A child turns the toy on and off with this sliding button, which links a finger outside the shell to a small switch inside. Heights count outward from the switch's face: its square lever, 2.5 × 2.5 mm, ends at 2.5 mm and travels 4 mm; the shell's inner surface is at about 4.3 mm and its outer one at about 6.1 mm. The opening in the shell is centred on the travel and 3.4 mm high; it is 9.0 mm long at its lower edge and 8.6 mm at its upper one. It should stay covered from inside in both positions, and the button must not come out. Finger force only, dry rooms, 200,000 a year.

The button is trapped and not fastened: a plate wider than the opening lies behind the shell, and only the knob passes through. ABS, moulded in one piece, matches a toy's shell and is stiff enough for a finger.

The plate is 14.1 × 6 mm. With the slider 2 mm off centre its nearer end still lies 5.05 mm from the middle of the opening, which ends at 4.5 mm, so the slot is covered in both positions. It is 1.2 mm thick and its face lies at 3.6 mm, 0.7 mm inside the shell, so it does not rub.

The knob is 4.0 mm long and 3 mm high at its root, and stands about 2 mm out of the shell for the finger. With 4 mm of travel it sweeps 8.0 mm. That leaves 0.5 mm at each end along the slot's lower edge and 0.3 mm at the upper one. A 4.6 mm knob would sweep 8.6 mm and have almost nothing at the upper edge: with the switch or the slot only 0.1 mm out of place, it would strike the shell before the switch had travelled fully, however closely the knob itself was held.

Behind the plate, a 5 mm block has a square socket of 2.44 mm, which presses onto the lever without play.

CAD program (build123d, mm):

```python
"""Switch slider. z = 0 lies on the switch; the knob stands out through the flank."""

from build123d import *

draft = 0.75
switch_travel = 4
knob = (4, 3)  # leaves 0.3 mm at each end of the slot's upper edge
slider_plate = 2.4


def drafted(points, way, taper):
    """A prism on a polygon that narrows along the way by the taper."""
    base = Face(Wire.make_polygon(points))
    if base.normal_at().dot(Vector(way)) < 0:
        base = Face(Wire.make_polygon(points[::-1]))
    return Solid.extrude_taper(base, way, taper) if taper else Solid.extrude(base, way)


def pillar(points, z0, z1, taper=draft):
    """An upright rib on an outline (x, y), from its root at z0."""
    return drafted([(x, y, z0) for x, y in points], (0, 0, z1 - z0), taper)


def span(a0, a1, b0, b1):
    """The corners of a rectangle."""
    return [(a0, b0), (a1, b0), (a1, b1), (a0, b1)]


with BuildPart() as slider:
    with BuildSketch(Plane.XY.offset(slider_plate)):
        RectangleRounded(2 * switch_travel + knob[0] + 2.1, 6, 1)
    extrude(amount=1.2)
    add(pillar(span(-2.5, 2.5, -2.5, 2.5), 3, 0.3))
    add(pillar(span(-knob[0] / 2, knob[0] / 2, -knob[1] / 2, knob[1] / 2), 3.6, 8.2))
    add(pillar(span(-1.22, 1.22, -1.22, 1.22), 0, 2.5, 0), mode=Mode.SUBTRACT)

result = slider.part
```
